A triple pulley block needs four plates: one on each outer side of the sheaves and two between them. They keep the rope parts apart and on their sheaves, and steady the axle. Separate straps take the load to the hook.

With the axle's centre as datum, the axle is 11.9 mm in diameter, and M6 tie bolts pass 58 mm above and 50 mm below. Tubes of 11.1 mm diameter on those bolts clamp the plates 18 mm apart. The sheaves are 76 mm in diameter, 16 mm wide at the rim and 17.2 mm at the hub; the groove's root is at a radius of 32.5 mm. Ropes of 10 to 12 mm leave on both sides and may rub on the plates.

A bar 28.6 mm wide and 11.1 mm high is centred 81 mm up and must be able to rock 30° each way. The block is lifted overhead, so weight counts. Outdoors; 40,000 a year.

Since the straps carry the load, these plates can be thin: 1.52 mm S355 sheet. Each weighs 7,350 mm² × 1.52 mm × 7.85 g/cm³ = 88 g, so a set of four is 0.35 kg.

The outline is a rounded diamond. A 12 mm rope in the groove reaches 32.5 + 12 = 44.5 mm from the axle, and the plate is 46 mm wide to each side there. Elsewhere its edge stays at least 4.2 mm outside the rim. It narrows to 23 mm at the top and ends 67.5 mm up. At 30° the rocking bar comes down to about 69.4 mm, so it clears.

The axle hole is 12.2 mm and the bolt holes 6.4 mm. All four plates share one outline, so one die serves 40,000 a year, and cutting holes and edge in one stroke makes them match. Rounded corners and tumbled edges spare the rope.

The model, in CadQuery:

```python
"""Plate."""

import cadquery as cq

TOP_BOLT_UP = 58
BOTTOM_BOLT_DOWN = 50
PLATE_T = 1.52
STRAP_W, PLATE_UP = 23, 67.5
PLATE_CORNERS = [(6, -56, 5), (53.5, -4, 32), (STRAP_W / 2, PLATE_UP, 1.5)]  # x, y and radius, right half
BOLT_HOLE = 6.4
AXLE_HOLE = 12.2
FRAME_HOLES = [(TOP_BOLT_UP, BOLT_HOLE), (0, AXLE_HOLE), (-BOTTOM_BOLT_DOWN, BOLT_HOLE)]


def both_halves(corners):
    return corners + [(-x, y, r) for x, y, r in corners[::-1] if x]


corners = PLATE_CORNERS
holes = FRAME_HOLES
thickness = PLATE_T

piece = (
    cq.Workplane("XY")
    .polyline([(x, y) for x, y, _ in both_halves(corners)])
    .close()
    .extrude(thickness / 2, both=True)
)
for x, y, r in both_halves(corners):
    piece = piece.edges(cq.selectors.NearestToPointSelector((x, y, 0))).fillet(r)
for y, d in holes:
    piece = piece.faces(">Z").workplane(origin=(0, y, 0)).hole(d)

result = piece
```
